A terminal box stands on top of a motor frame, and the joint must keep out water jets. Take the box's centre as datum, x toward the rear.

The box's foot runs from x = -28.5 to 19.5 and 19.5 to each side. Two cast rails under it, 24 long and 8 wide at y = ±11.5, stand on bare metal and fix the gap at 1.2 mm. Within the joint the frame has an earth screw at x = -10.5, with a terminal 7.6 across, and a lead grommet 14 across at x = 7. The foot is hollow from x = -25.8 to -17.8 over 33 mm of width, and has 5 mm hollows at x = 14.7, y = ±14.7. Expect oil mist and 100 °C. 6000 a year.

The rails set the gap, so thickness sets the squeeze: 1.5 mm of NBR pressed to 1.2 gives 20%. NBR stands up to oil mist and 100 °C. A flat shape like this is cut from sheet on a steel-rule die, which costs little.

A single opening, 31 x 32 mm with 7 mm corners, clears both rails, the earth terminal and the grommet. The rails keep 0.5 mm to the rubber at their outer sides, so none gets under them and spoils the metal contact.

Outside, the gasket is 48.6 x 39.6, which is 0.3 mm over the foot all round, so a slightly shifted gasket still covers the edge. The rubber is 3.8 mm wide along the sides. The narrowest contact is 2.3 mm, between the small hollows and the foot's edge. In front the sheet runs on under the large hollow and closes it.

CAD program (build123d, mm):

```python
"""Box gasket."""

from build123d import *

THIN_GASKET = 1.5
BOX_GASKET_OPENING = (31, 32, 7)
BOX_HALF = 19.5
BOX_NOSE = 28.5
BOX_EDGE_R = 3.5

with BuildPart() as gasket:
    with BuildSketch():
        with Locations(((BOX_HALF - BOX_NOSE) / 2, 0)):
            RectangleRounded(BOX_HALF + BOX_NOSE + 0.6, 2 * BOX_HALF + 0.6, BOX_EDGE_R)
        RectangleRounded(*BOX_GASKET_OPENING, mode=Mode.SUBTRACT)
    extrude(amount=THIN_GASKET)

result = gasket.part
```
